A display mast stands on a shelf inside a tractor's cabinet, and needs a foot. The mast is an aluminium tube of 45 mm outside and 41 mm inside, and cables run down through it.

The shelf is 3 mm steel with a 36 mm cable hole on the mast's axis, and four 5.5 mm holes round it on a 56 mm circle, at 45 degrees to the vehicle's axes. The shelf's free edge is 35 mm behind the axis, and the foot shouldn't pass it. The cabinet's lid is about 90 mm above the shelf.

Someone may push the display with 30 N, 860 mm above the shelf, from any side. Let the foot take all of that: 26 N m. A technician must be able to turn the mast to aim the display, and to take it out, working from the rear door only. 100 a year.

The foot is a round socket with a hole through its floor, so it is turned from 6061 bar in simple cuts.

It is 68 mm across, which keeps 1 mm inside the shelf's edge, and 45 mm high. The bore is 45.5 mm, so a coated tube still slides in. The tube stands on a 5 mm floor whose 36 mm opening matches the shelf's, and the cables pass straight down.

The tube is held over about 39 mm of depth. From the side, the 26 N m push becomes a pair of forces of 26,000 / 39 = 670 N. Fore and aft, a set screw takes one of the pair, which makes up to 1,000 N. An 11 mm wall takes either easily.

Two M6 set screws, 18 and 35 mm up, press on the tube from the rear, where the door gives access. Slackened, they let the mast turn or lift out.

Four blind M5 threads, 12 mm deep, take screws from under the shelf. They lie at 45 degrees, clear of the set screws.

The part in CadQuery (millimetres):

```python
"""Mast foot."""

from math import radians, tan
import cadquery as cq

TAP_ROOM = 3  # drilled past a blind thread
MAST_D = 45
MAST_WAY = 36
FOOT_D, FOOT_H, FOOT_FLOOR, FOOT_PCD, FOOT_GRIP_Z = 68, 45, 5, 56, (18, 35)


def half_section(points):
    """Half the section of a round piece, from (diameter, z)."""
    return cq.Workplane("XZ").polyline([(d / 2, z) for d, z in points]).close()


def blind_thread(size=5, core=4.2, depth=12):
    """A tapped hole with its deeper drilling, going up from z = 0."""
    drilled = depth + TAP_ROOM
    return half_section([
        (0, 0),
        (size, 0),
        (size, depth),
        (core, depth),
        (core, drilled),
        (0, drilled + core / 2 / tan(radians(59))),
    ]).revolve(360, (0, 0, 0), (0, 1, 0))


bore = MAST_D + 0.5
foot = half_section([
    (MAST_WAY + 2, 0),
    (FOOT_D - 1, 0),
    (FOOT_D, 0.5),
    (FOOT_D, FOOT_H - 1),
    (FOOT_D - 2, FOOT_H),
    (bore + 2, FOOT_H),
    (bore, FOOT_H - 1),
    (bore, FOOT_FLOOR),
    (MAST_WAY, FOOT_FLOOR),
    (MAST_WAY, 1),
]).revolve(360, (0, 0, 0), (0, 1, 0))

thread = blind_thread().val()
foot = foot.cut(
    cq.Workplane("XY")
    .polarArray(FOOT_PCD / 2, 45, 360, 4)
    .eachpoint(lambda loc: thread.moved(loc))
)
foot = foot.cut(
    cq.Workplane("YZ")
    .pushPoints([(0, z) for z in FOOT_GRIP_Z])
    .circle(6 / 2)
    .extrude(-FOOT_D)
)

result = foot
```
